A toy robot's chest is open low on the left of its front; this panel fills the opening. Datum: x left from the middle, y rearward from the chest's joint, z above the floor, in mm.

- Surface flush with the chest, a superellipse. z: half width/depth/exponent: 85.5–92: 29.7/27.2/3.6; 98: 30.5/28.2/3.4; 102.5: 33.3/29.2/3.1; 108.5: 39/30.2/2.8; 113: 41.8/30.6/2.8; 118: 42.7/30.8/2.8. The half width shrinks by 2 to 3° toward the front.
- At y = 1 the opening's edge runs 0.2 outside these x/z points, and it closes in by 0.6° toward the front: from the chest's side along z = 116.6 to 38.3/116.6, then 33/108.9, 24/102.6, 14/98.3, 9/94.6, 7.6/89.5, then down to z = 85.5.
- Two chest pegs, 2.2 thick, point rearward from faces at x/y/z 15/−24.2/102.6 and 29.6/−14.5/111.2.
- A pelvis tongue, 6 x 1.4, enters at x = 17, z = 87.5.
- Inside, the arm link, a moving rod 2.2 thick (outer face x = 23.1), must stay on a crank pin that ends at x = 25. The pin, 4.6 thick, circles at a radius of 5 about y = −3, z = 93, and so rises to z = 100.3. The rod hangs from a lever above, 37.5 from eye to eye.
- 200,000 a year.

The panel is a visible skin that also has to guard a rod. Moulded ABS, 2 mm thick, matches a moulded chest in surface and shrinkage. The outline stays 0.1 mm inside the opening all round.

The pegs lie outside the panel's edge, so two strips 1.6 mm thick reach out to them. Their 2.35 mm holes slip over the pegs, whose ends can then be flattened to hold the panel without screws.

A 1 mm rib inside keeps the rod in place. It sits at z = 101.1 to 102.1, 0.8 mm above the pin's highest point. Its edge is at x = 24.3, so the rod can drift 1.2 mm at the rib. With the pin at its lowest, the rib meets the rod 24 mm below its upper eye, so the lower eye can swing out 1.2 x 37.5/24 = 1.9 mm. That brings its outer face level with the pin's end; it would come off only at 4.1 mm. The rib's rear end is slanted, so that it finds its way past the rod as the chest goes on. The rib and the roots that carry the strips run along y, the way the mould opens. A slot near the lower edge takes the pelvis tongue with 0.1 mm all round.

CAD program (build123d, mm):

```python
"""Left flank."""

import math
from bisect import bisect
from functools import cache
from itertools import accumulate
from build123d import *

FRONT, REAR = -1, 1  # the halves of head, trunk and arms, along y
LEFT, RIGHT = 1, -1
ON = "curve"  # an outline's point that lies on a curve; the others are corners
WALL, DRAFT, LEAN, LEAST_DRAFT, FIT = 2, 1, 2, 0.6, 0.1
EAR_T = 1.6
WAIST = (29.7, 27.2, 3.6)
TRUNK_ROWS = [(83, *WAIST, *WAIST[1:]), (92, *WAIST, *WAIST[1:]), (98, 30.5, 28.2, 3.4, 27, 3.4), (102.5, 33.3, 29.2, 3.1, 26.8, 3), (108.5, 39, 30.2, 2.8, 26.5, 2.6),
              (113, 41.8, 30.6, 2.8, 26.3, 2.4), (118, 42.7, 30.8, 2.8, 26.2, 2.4), (126, 42.5, 30.6, 2.9, 26, 2.4), (135, 40, 29.3, 2.9, 25, 2.4), (142.5, 36.3, 26.4, 2.9, 22.8, 2.5),
              (146.3, 33.2, 22.7, 2.8, 20.3, 2.5), (148.6, 29.7, 18, 2.7, 16.5, 2.5), (150, 23, 12, 2.5, 11.5, 2.5), (150.6, 13, 6.5, 2.2, 6.5, 2.2)]
SKIRT_Z, ARMPIT, SIDE_SLANT = 85.5, (42.3, 116.6), 20.5
FLANK = [(50, 80), (50, 116.6), (38.3, 116.6), (33, 108.9, ON), (24, 102.6, ON), (14, 98.3, ON), (9, 94.6, ON), (7.6, 89.5), (7.6, 80)]
FLANK_EARS, EAR_W, EAR_REACH, PEG_D = [(15, 102.6, -24.2, -70), (29.6, 111.2, -14.5, -52)], 5.4, 5.6, 2.2  # x, z, y and way of each ear
KEEPER_Z, KEEPER_T, KEEPER_GAP, KEEPER_LEAD_IN = 101.6, 1, 1.2, 1.5  # the rib beside an arm link
NECK_D, NECK_TOP = 36.4, 155.3
CHEST_LENS_Z = 116.3
CHEST_LENS_D = 23
CHEST_LENS_Y = -31.2
BEZEL_D = (33, 26)
SKIRT_SLOTS, SKIRT_SLOT_Z, SKIRT_SLOT_W = [(-17, 24), (0, 25.3), (17, 24)], (86.8, 88.2), 6  # x and inner depth
BAY_W = 44.2
BAY_Z = (91.3, 146.3)
BAY_FLOOR_Y = 11.3
BAY_WALL = 1.6
LINK_X = 20.9
LINK_T = 2.2


def tan(degrees):
    return math.tan(math.radians(degrees))


def polar(length, degrees, start=(0, 0)):
    return start[0] + length * math.cos(math.radians(degrees)), start[1] + length * math.sin(math.radians(degrees))


def bearing(a, b):
    return math.degrees(math.atan2(b[1] - a[1], b[0] - a[0]))


def point(axis, u, v, h):
    """h lies along the axis; u and v are the other two coordinates in their usual order."""
    return Vector({"X": (h, u, v), "Y": (u, h, v), "Z": (u, v, h)}[axis])


def rect(u0, u1, v0, v1):
    return [(u0, v0), (u1, v0), (u1, v1), (u0, v1)]


def bar(u, v, length, width, slant=0):
    return [polar(b * width / 2, slant + 90, polar(a * length / 2, slant, (u, v))) for a, b in ((-1, -1), (1, -1), (1, 1), (-1, 1))]


def flipped(outline, hand=RIGHT):
    return [(hand * p[0], *p[1:]) for p in outline]


def both(half):
    """The symmetric outline of which this is one half."""
    return half + [p for p in flipped(half[::-1]) if p[0]]


def grown(outline, by):
    """The outline moved outward all round."""
    ring = list(zip(outline[-1:] + outline[:-1], outline, outline[1:] + outline[:1]))
    way, out = math.copysign(90, sum(a[0] * b[1] - a[1] * b[0] for a, b, _ in ring)), []
    for a, b, c in ring:
        first = bearing(a, b)
        half = ((bearing(b, c) - first + 180) % 360 - 180) / 2
        out.append((*polar(by if ON in b else by / math.cos(math.radians(half)), first + half - way, b), *b[2:]))
    return out


def rim(outline, spots):
    """Lines, arcs and splines through the spots, from corner to corner of the outline."""
    corners = [k for k, p in enumerate(outline) if ON not in p]
    if not corners:
        return [Edge.make_spline(spots, periodic=True)]
    runs = [(spots + spots)[a : b + 1] for a, b in zip(corners, corners[1:] + [corners[0] + len(spots)])]
    return [Edge.make_line(*r) if len(r) == 2 else Edge.make_three_point_arc(*r) if len(r) == 3 else Edge.make_spline(r) for r in runs]


def ruled(*rims):
    """The solid between rims; the first and last are flat."""
    faces = [Face(Wire(rims[0])), Face(Wire(rims[-1]))]
    for near, far in zip(rims, rims[1:]):
        for a, b in zip(near, far):
            faces.append(Face(Wire.make_polygon([a @ 0, a @ 1, b @ 1, b @ 0])) if a.geom_type == GeomType.LINE else Face.make_surface_from_curves(a, b))
    return Solid(Shell(faces))


def prism(axis, outline, h0, h1, grow=0, draft=DRAFT):
    """The outline at h0, drawn in by the draft toward h1; a negative draft widens it."""
    ends = ((h0, grow), (h1, grow - abs(h1 - h0) * tan(draft)))
    return ruled(*(rim(outline, [point(axis, *p[:2], h) for p in grown(outline, by)]) for h, by in ends))


def post(axis, u, v, h0, h1, d, draft=0):
    """A pin of diameter d at h0, drawn in by the draft toward h1."""
    base, long = Plane(point(axis, u, v, h0), z_dir=point(axis, 0, 0, h1 - h0)), abs(h1 - h0)
    return Solid.make_cone(d / 2, d / 2 - long * tan(draft), long, base) if draft else Solid.make_cylinder(d / 2, long, base)


def stock(axis, outline, side, inset=0, draft=LEAST_DRAFT):
    """What lies on one side of the parting within the outline: it trims a form, and gives its flat faces their draft."""
    return prism(axis, outline, -side * 0.3 * (inset > 0), side * 45, -inset, draft)


def solid(shape):
    return max(shape.solids(), key=lambda s: s.volume)


def arch(half, depth, full, slope, past, steps):
    """Evenly spaced points (across, high) over a half superellipse that starts past the parting and leans in by slope."""
    high = depth + past
    lean, fine = min(slope * high, half / 2), []
    for k in range(401):
        t = math.pi * k / 400
        rise = math.sin(t) ** (2 / full) if 0 < k < 400 else 0
        fine.append(Vector((half + lean * (past / high - rise)) * math.copysign(abs(math.cos(t)) ** (2 / full), math.cos(t)), high * rise - past))
    run = [0, *accumulate((b - a).length for a, b in zip(fine, fine[1:]))]
    spots = [(bisect(run, s := run[-1] * k / steps) - 1, s) for k in range(1, steps)]
    between = [fine[k] + (fine[k + 1] - fine[k]) * ((s - run[k]) / (run[k + 1] - run[k])) for k, s in spots]
    return [fine[0], *between, fine[-1]], Vector(-lean, high).normalized() * (run[-1] / steps)


def even(rows):
    """Rows at even steps, on curves that pass through the given ones and never overshoot them."""
    steps = [math.hypot(b[0] - a[0], max(abs(v - u) for u, v in zip(a[1:4], b[1:4]))) for a, b in zip(rows, rows[1:])]
    rates = [[(v - u) / h for u, v in zip(a, b)] for a, b, h in zip(rows, rows[1:], steps)]
    slopes = [rates[0], *([2 * p * q / (p + q) if p * q > 0 else 0 for p, q in zip(a, b)] for a, b in zip(rates, rates[1:])), rates[-1]]
    out, count = [], 2 * len(rows) - 2
    for i in range(count):
        s, k = i * sum(steps) / (count - 1), 0
        while k < len(steps) - 1 and s > steps[k]:
            s, k = s - steps[k], k + 1
        t, h = s / steps[k], steps[k]
        out.append([(1 + 2 * t) * (1 - t) ** 2 * a + t * (1 - t) ** 2 * h * p + t * t * (3 - 2 * t) * b + t * t * (t - 1) * h * q for a, b, p, q in zip(rows[k], rows[k + 1], slopes[k], slopes[k + 1])])
    return out


def hull(axis, rows, side, inset=0):
    """One half of a smooth upright body, pulled along the axis. Rows: height, from and to along the parting, depth, fullness."""
    rows, past, wires = even(rows), 0.8 + inset / 4, []
    for k, (z, u0, u1, depth, full) in enumerate(rows):
        a, b = rows[max(k - 1, 0)], rows[min(k + 1, len(rows) - 1)]
        tilts = [math.atan2(way * (b[i] - a[i]), b[0] - a[0]) for i, way in ((1, -1), (2, 1), (3, 1))]
        rise = inset * (math.sin(tilts[0]) + math.sin(tilts[1]) + 2 * math.sin(tilts[2])) / 4
        less = [(inset - rise * math.sin(t)) / math.cos(t) for t in tilts]
        u0, u1, depth, z = u0 + less[0], u1 - less[1], depth - less[2], z + rise
        spots, way = arch((u1 - u0) / 2, depth, full, tan(LEAN) / max(min(map(math.cos, tilts[:2])), 0.3), past, 12)
        spots = [point(axis, (u0 + u1) / 2 + p.X, z, side * p.Y) for p in spots]
        curve = Edge.make_spline(spots, [point(axis, way.X, 0, s * side * way.Y) for s in (1, -1)], parameters=list(range(13)), scale=False)
        wires.append(Wire([curve, Edge.make_line(spots[-1], spots[0])]))
    return Solid.make_loft(wires)


def centred(rows):
    return [(z, -half, half, depth, full) for z, half, depth, full in rows]


@cache
def trunk(side, inset=0):
    return hull("Y", centred([(*r[:2], *(r[2:4] if side == FRONT else r[4:])) for r in TRUNK_ROWS]), side, inset)


def side_x(z):
    """The slanted flat of the trunk, against which a shoulder lies."""
    return ARMPIT[0] - (z - ARMPIT[1]) * tan(SIDE_SLANT)


def bay(grow=0):
    return prism("Y", rect(-BAY_W / 2, BAY_W / 2, *BAY_Z), BAY_FLOOR_Y - grow, 35, grow, -LEAST_DRAFT)


def chest_lens_seat(grow=0):
    return post("Y", 0, CHEST_LENS_Z, CHEST_LENS_Y + grow, -40, CHEST_LENS_D + 2 * (FIT + grow), -DRAFT)


@cache
def trunk_form(side, inset=0):
    bottom = SKIRT_Z - 2 * inset
    form = trunk(side, inset) & stock("Y", both([(side_x(bottom), bottom), (side_x(160), 160)]), side, inset)
    form += post("Z", 0, 0, 140, 160, NECK_D - 2 * inset) & stock("Y", rect(-25, 25, 138, NECK_TOP), side, inset)
    if side == REAR:
        return solid(form - bay(inset * BAY_WALL / WALL))
    return solid((form + post("Y", 0, CHEST_LENS_Z, -25, CHEST_LENS_Y + inset, BEZEL_D[1] - 1, 10) if inset else form) - chest_lens_seat(inset))


def skirt_slots(side, grow):
    return [prism("Y", rect(x - SKIRT_SLOT_W / 2, x + SKIRT_SLOT_W / 2, *SKIRT_SLOT_Z), side * (y - 40 * grow), side * 32, grow, 0) for x, y in SKIRT_SLOTS]


def flank_opening(hand, grow):
    return prism("Y", flipped(FLANK, hand), 1, -36, grow + 0.15, LEAST_DRAFT)


def flank_ear(x, z, y0, y1, way, grow=0, draft=0):
    """The strip from a flank's edge to its peg on the chest."""
    return prism("Y", bar(*polar((EAR_REACH - EAR_W / 2) / 2, way, (x, z)), EAR_REACH + EAR_W / 2, EAR_W, way), y0, y1, grow, draft)


def link_keeper():
    """A rib just above the crank pin's orbit, which keeps the arm link on that pin."""
    edge = LINK_X + LINK_T + KEEPER_GAP
    lead_in = prism("Z", [(edge - 1, 1), (edge - 1, -KEEPER_LEAD_IN - 1), (edge + KEEPER_LEAD_IN + 1, 1)], KEEPER_Z - KEEPER_T, KEEPER_Z + KEEPER_T, draft=0)
    return prism("Y", rect(edge, ARMPIT[0], KEEPER_Z - KEEPER_T / 2, KEEPER_Z + KEEPER_T / 2), 0, -35, draft=-LEAST_DRAFT) - lead_in


@cache
def make_flank_left():
    roots = [flank_ear(x, z, y + EAR_T, -35, way, draft=-LEAST_DRAFT) for x, z, y, way in FLANK_EARS]
    with BuildPart() as flank:
        add(trunk_form(FRONT) & flank_opening(LEFT, -FIT / 2))
        add(trunk_form(FRONT, WALL).cut(*roots, link_keeper()), mode=Mode.SUBTRACT)
        add([flank_ear(x, z, y + EAR_T, y, way, -FIT) for x, z, y, way in FLANK_EARS])
        add([post("Y", x, z, y - 1, y + 3, PEG_D + 1.5 * FIT) for x, z, y, _ in FLANK_EARS] + skirt_slots(FRONT, FIT)[2:], mode=Mode.SUBTRACT)
    return flank.part


result = make_flank_left()
```
